- Divides a shallow desk drawer from front to back, so that letters stay apart from small things.
- Drawer front and back: inner faces 142 mm apart, with upright grooves 4.2 mm wide and 2 mm deep facing each other 49 mm right of the drawer's middle.
- Heights from the drawer's lower edge: floor 9 mm, rim of the walls 63 mm, underside of the shelf above 65 mm.
- A ledge 4 mm thick, 65 mm long and 49 mm high is glued to its right face, starting at the drawer's front.
- It goes in from above after the drawer is glued up.
- Only light contents lean on it. 40 a year.

The grooves set most of this piece: a 4 mm pine strip, 145.5 mm long, which leaves 0.5 mm between the groove bottoms so that it drops in from above. It is sawn from a thin planed strip and needs no routing, because the grooves do the locating.

Height is the free choice. At 55 mm its top stands 64 mm above the drawer's lower edge, 1 mm proud of the rim and 1 mm under the shelf. With the grain lengthwise, the strip's height grows by less than 0.5 mm in damp months, so it stays clear.

Its right face is plain and taller than the 49 mm ledge, which therefore glues on over its whole side. The finish is a tinted oil.

The model, in CadQuery:

```python
"""Letter partition. Its underside is at z = 0, on the drawer's floor, 9 mm above the drawer's lower edge."""

import cadquery as cq

PLAY = 0.5
DEPTH = 370
BACK_T = 18
BACK_Y = DEPTH - BACK_T
GALLERY_Y = 190
GALLERY_D = BACK_Y - GALLERY_Y
LOW_DRAWER_FRONT = 10
PARTITION_T = 4
PARTITION_IN = 2
PARTITION_H = 55
length = PARTITION_T
width = GALLERY_D - 2 * (LOW_DRAWER_FRONT - PARTITION_IN) - PLAY
thick = PARTITION_H

result = cq.Workplane("XY").box(length, width, thick, centered=(True, True, False))
```
